Folding motor arm for a six-rotor aircraft; the same piece serves at head left and tail right. Datum: pivot axis, x toward the motor, seen from above, angles anticlockwise.

- Turns on a 4.4 mm pin between flat decks 5.05 mm apart.
- Motor axis at x = 93 mm. Screws from below: M2 at crossed spacings of 16 and 12 mm, or M3 on a 16 mm circle.
- A fixed M2.5 screw clamps the decks onto the arm at radius 18.5 mm. It stands at 142.5° with the arm open and at 172.5° folded; the arm stops at both.
- Must miss a 4.7 mm screw head at radius 25.7 mm, moving from 156° to 186°, a 4.8 mm screw head moving from (23, −14.6) to (27.2, −1.1), and a 5 mm spacer moving from (31.5, −22.4) to (38.5, −3.7).
- Motor lifts with 4 N; its axis may tilt by 2°.
- Light and low in cost; 3,000 a year.

Bending is greatest at the root, 4 × 93 = 372 N·mm, so the arm keeps the full 5 mm of thickness there. Phenolic laminate, routed, keeps sheet and tooling cheap; the tilt is to be tested. Stock 5 mm sheet can be some tenths of a millimetre too thick or too thin, and the decks leave only 0.05 mm, so an arm from sheet as bought may bind, or be loose at the pivot. So the arms are routed from 6 mm sheet, first sanded on both faces to 4.9–5.0 mm, which leaves 0.05–0.15 mm of play. This costs a fifth more sheet, and the sanding.

The root ends 22.1 mm from the pivot, which leaves 1.3 mm to the passing screw head. A curved slot, 2.9 mm wide, follows the clamp screw, and its ends are the stops. The pivot bore is 4.5 mm, chamfered below to find the pin.

One edge is hollow. A straight edge from the hub to the motor pad would run into the spacer when the arm folds.

The three windows between the pivot and x = 60 mm have a 1.5 mm wall at the top and open out at 45° below. From x = 60 mm a recess leaves a 1.5 mm web and a 1.5 mm rim, and sinks the motor screws' heads. Crossed slots and four 3.1 mm holes in the 25 mm pad take both screw patterns.

The part in FreeCAD (millimetres):

```python
"""End arm A. Head left and tail right."""

import math
import FreeCAD as App
import Part
from FreeCAD import Vector

ARM_T = 5  # at most: 6 mm sheet is sanded to 4.9-5.0 before routing, as the decks are 5.05 apart
THREAD = 2.5
SCREW_WIDE = 2.9  # where a screw must find a thread in another plate
M3_CLOSE = 3.1  # motor holes
M2_FREE = 2.2
ROUND = "round"
WEB_T = 1.5  # under the motor, and the wall of each window, below which it opens out at 45 degrees
RIM_W = 1.5  # round the motor pad
PAD_R = 12.5
PAD_BORE = 8
MOTOR_LONG, MOTOR_SHORT = 16, 12  # M2 screw spacings of 1806 and 2204 motors
MOTOR_PCD = 16  # M3 holes between the slots
LOCK_R = 18.5  # pivot to lock screw
LOCK_RIM = 3.6  # slot's centre line to the edge of the root
HUB_R = 5
PIVOT_BORE, PIVOT_LEAD = 4.5, 0.3  # chamfered below
TIP_R = 0.8  # the points of the windows take a 1.5 mm cutter
POCKET_R = 3.5


def polar(r, angle, about=(0, 0)):
    return about[0] + r * math.cos(math.radians(angle)), about[1] + r * math.sin(math.radians(angle))


END_ARM = dict(
    length=93,
    lock=142.5,  # angle of the lock screw when the arm is open
    fold=30,  # turn of the lock screw along its slot
    slots=135,  # angle of the long motor slots
    hollow_edge=[(31, 9.5, 38), (72, -3.7, 120)],
    back_edge=[(75, 12.5, 110), (26.5, 27.5, 14)],
    pocket_from=60,  # the recess under the tip begins here
    root_window=[(-5.5, -0.5, 1.5), (-3, 5.5, 1.5), (-9.5, 11.3, 1.5), (-14, 7, 10), (-15, 1.5, 1.5)],  # between the decks
    windows=[
        [(61.5, 12.6, TIP_R, ROUND), (64.7, 5.7, 1.5), (78.3, 1.6, TIP_R, ROUND), (69.5, 10, 35)],
        [(41.2, 18.2, TIP_R, ROUND), (43.7, 11.9, 1.5), (56.8, 8.9, TIP_R, ROUND), (49.3, 16.2, 30)],
        [(22.5, 12.8, TIP_R, ROUND), (30, 14.3, 20), (37, 14.8, TIP_R, ROUND), (31, 24, 4.5)],
        [(-0.5, 15.8, TIP_R, ROUND), (10, 7.5, 2.5), (17.5, 20.2, TIP_R, ROUND)],
    ],
)


def right_of(way):
    return Vector(way.y, -way.x, 0)


def tangent_arc(start, way, end):
    """An arc that leaves start in the direction way."""
    chord = end - start
    turn = math.atan2(way.x * chord.y - way.y * chord.x, way.dot(chord))
    middle = (start + end) * 0.5 + right_of(chord) * (math.tan(turn / 2) / 2)
    return Part.Arc(start, middle, end).toShape()


def outline(nodes, grow=0):
    """A face of straight lines and tangent arcs through a list of corners and circles, grown by an offset."""
    centres = [Vector(n[0], n[1], 0) for n in nodes]
    radii = [n[2] if ROUND in n else 0 for n in nodes]
    runs = []  # the straight from each node to the next: start, end, direction
    for a, b, ra, rb in zip(centres, centres[1:] + centres[:1], radii, radii[1:] + radii[:1]):
        lean = math.asin(max(-1, min(1, round((ra - rb) / (b - a).Length, 12))))
        way = App.Rotation(Vector(0, 0, 1), math.degrees(lean)).multVec((b - a).normalize())
        out = right_of(way)
        runs.append((a + out * ra, b + out * rb, way))
    bends = []  # the arc at each node: start, end, direction at the start
    for node, (_, arrive, way_in), (leave, _, way_out) in zip(nodes, runs[-1:] + runs, runs):
        back = 0 if ROUND in node else node[2] * math.tan(way_in.getAngle(way_out) / 2)
        start = arrive - way_in * back + right_of(way_in) * grow
        end = leave + way_out * back + right_of(way_out) * grow
        bends.append((start, end, way_in))
    edges = []
    for node, (start, end, way), (onward, _, way_on) in zip(nodes, bends, bends[1:] + bends[:1]):
        if (onward - end).dot(way_on) < -1e-5:
            raise ValueError(f"the radii after {node} overlap")
        if (end - start).Length > 1e-5:
            edges.append(tangent_arc(start, way, end))
        if (onward - end).Length > 1e-5:
            edges.append(Part.LineSegment(end, onward).toShape())
    return Part.Face(Part.Wire(edges))


def arm_outline(arm, grow=0):
    slot_end = polar(LOCK_R, arm["lock"] + arm["fold"])
    return outline([(0, 0, HUB_R, ROUND), *arm["hollow_edge"], (arm["length"], 0, PAD_R, ROUND), *arm["back_edge"],
                    (0, 0, LOCK_R + LOCK_RIM, ROUND), (*slot_end, LOCK_RIM, ROUND)], grow)


def arm_pocket(arm):
    """The recess under the tip, where the arm bends least. It sinks the heads of the motor's screws."""
    depth = ARM_T - WEB_T
    start = arm["pocket_from"]
    tip = Part.makeBox(arm["length"], 4 * PAD_R, depth, Vector(start, -2 * PAD_R, 0))
    pocket = arm_outline(arm, -RIM_W).extrude(Vector(0, 0, depth)).common(tip)
    corners = [e for e in pocket.Edges
               if abs(e.CenterOfMass.x - start) < 0.01 and abs(e.CenterOfMass.z - depth / 2) < 0.01]
    return pocket.makeFillet(POCKET_R, corners)


def window_relief(window):
    """A window's flare, from its edge on the underside up to its wall."""
    depth = ARM_T - WEB_T
    below = outline(window, depth)
    above = outline(window).translated(Vector(0, 0, depth))
    return Part.makeLoft([below.OuterWire, above.OuterWire], True, True)


def motor_cross(arm):
    centre = (arm["length"], 0)
    cross = [Part.Face(Part.Wire(Part.makeCircle(PAD_BORE / 2, Vector(*centre, 0))))]
    for spacing, angle in ((MOTOR_LONG, arm["slots"]), (MOTOR_SHORT, arm["slots"] + 90)):
        cross.append(outline([(*polar(spacing / 2, angle + turn, centre), M2_FREE / 2, ROUND) for turn in (0, 180)]))
    return cross


def motor_holes(arm):
    return [polar(MOTOR_PCD / 2, arm["slots"] + 45 + 90 * k, (arm["length"], 0)) for k in range(4)]


def lock_slot(arm):
    """Its two ends are the stops of the fold."""
    short = math.degrees((SCREW_WIDE - THREAD - 0.1) / 2 / LOCK_R)  # the slot is wide for the screw, but no longer than its travel
    first = arm["lock"] + short
    last = arm["lock"] + arm["fold"] - short
    middle = (first + last) / 2
    r = SCREW_WIDE / 2
    points = [Vector(*p, 0) for p in (
        polar(LOCK_R + r, first),
        polar(LOCK_R + r, middle),
        polar(LOCK_R + r, last),
        polar(r, last + 90, polar(LOCK_R, last)),
        polar(LOCK_R - r, last),
        polar(LOCK_R - r, middle),
        polar(LOCK_R - r, first),
        polar(r, first - 90, polar(LOCK_R, first)),
    )]
    points.append(points[0])
    return Part.Face(Part.Wire([Part.Arc(*points[i:i + 3]).toShape() for i in (0, 2, 4, 6)]))


arm = END_ARM
other_hand = False

piece = arm_outline(arm).extrude(Vector(0, 0, ARM_T))
piece = piece.cut(arm_pocket(arm))
for window in arm["windows"][1:]:  # the outermost lies in the recess
    piece = piece.cut(window_relief(window))
for opening in (*map(outline, (*arm["windows"], arm["root_window"])), *motor_cross(arm), lock_slot(arm)):
    piece = piece.cut(opening.extrude(Vector(0, 0, ARM_T)))
for x, y in motor_holes(arm):
    piece = piece.cut(Part.makeCylinder(M3_CLOSE / 2, ARM_T, Vector(x, y, 0)))
piece = piece.cut(Part.makeCylinder(PIVOT_BORE / 2, ARM_T))
piece = piece.cut(Part.makeCone(PIVOT_BORE / 2 + PIVOT_LEAD, PIVOT_BORE / 2, PIVOT_LEAD))
piece = piece.removeSplitter()
if other_hand:
    piece = piece.mirror(Vector(0, 0, 0), Vector(0, 1, 0))

result = piece
Part.show(result)
```
